Two joints of a small robot arm have a drive on one side and a plain support bearing on the other. This part joins the swinging housing to that bearing and lets the cables through.

- **Housing:** flat face with a 37 H7 bore and four M3 threads on a 43.5 mm circle, at 45° to the main axes.
- **Bearing:** 50 x 65 x 7 mm. Its inner ring turns with the housing, must sit tight, and starts 1 mm from the housing's face.
- **Cables:** a bundle of up to 13.5 mm passes along the axis and twists as the joint swings. It needs at least 28 mm of free opening, with no sharp edge.
- **Load:** 500 N across the axis, reversing.
- **Accuracy:** both diameters true to one axis within 0.03 mm.
- **Quantity:** 600 a year.

Everything here is round about one axis, so it is turned, then drilled. The pilot is 36.98 mm and 2 mm long, for the 37 H7 bore. The journal is 50.01 mm, in the middle of k6, for a tight inner ring, and 7 mm long like the bearing. Between them a 53 mm collar, 1 mm thick, gives the ring a shoulder at the right distance.

The bore is 31 mm, with chamfers of 1 and 2 mm at its ends where the cable leans.

Four 3.4 mm holes run through the full 8 mm above the housing's face. They leave only 25 - 21.75 - 1.7 = 1.55 mm of metal under the journal. That thin wall, with a tight ring over it, is why I choose C45 steel over aluminium. Blackening protects it and adds next to nothing to the fits.

The model, in FreeCAD:

```python
"""Trunnion."""

import math
import FreeCAD as App
import Part
from FreeCAD import Vector

CLEAR = {3: 3.4, 4: 4.5, 5: 5.5, 6: 6.6, 8: 9, 10: 11}  # ISO 273, medium


def polar(radius, angle):
    return radius * math.cos(math.radians(angle)), radius * math.sin(math.radians(angle))


def ring(circle, count, start=0):
    return [polar(circle / 2, start + 360 * k / count) for k in range(count)]


LEAD_IN = 0.5
PLAY = 0.02
JOURNAL = {95: 94.96, 50: 50.01, 10: 10.005, 8: 8.005, 6: 6.005}  # by the bearing's bore; the 50 mm one, used here, lies in the middle of k6
BEARING_61810 = (50, 65, 7)
TRUNNION_PILOT, TRUNNION_BORE, TRUNNION_CIRCLE, TRUNNION_L = 37, 31, 43.5, 8
TRUNNION_PROFILE = [(TRUNNION_BORE / 2, -2, 1), ((TRUNNION_PILOT - PLAY) / 2, -2, LEAD_IN), ((TRUNNION_PILOT - PLAY) / 2, 0), (26.5, 0), (26.5, 1),
                    (JOURNAL[BEARING_61810[0]] / 2, 1), (JOURNAL[BEARING_61810[0]] / 2, TRUNNION_L, LEAD_IN), (TRUNNION_BORE / 2, TRUNNION_L, 2)]
TRUNNION_HOLES = ring(TRUNNION_CIRCLE, 4, 45)


def chamfered(profile):
    """The corners of a turned section (r, z), where (r, z, c) is a corner with a chamfer c."""
    points = []
    for k, (r, z, *size) in enumerate(profile):
        for other in (profile[k - 1], profile[(k + 1) % len(profile)]) if size else ():
            share = size[0] / math.dist((r, z), other[:2])
            points.append((r + share * (other[0] - r), z + share * (other[1] - z)))
        if not size:
            points.append((r, z))
    return points


def half_section(profile):
    points = [Vector(r, 0, z) for r, z in chamfered(profile)]
    return Part.Face(Part.makePolygon(points + points[:1]))


def turned(profile):
    return half_section(profile).revolve(Vector(0, 0, 0), Vector(0, 0, 1), 360)


trunnion = turned(TRUNNION_PROFILE)
drills = [Part.makeCylinder(CLEAR[3] / 2, TRUNNION_L + 2, Vector(x, y, -1)) for x, y in TRUNNION_HOLES]
trunnion = trunnion.cut(drills)

result = trunnion
Part.show(result)
```
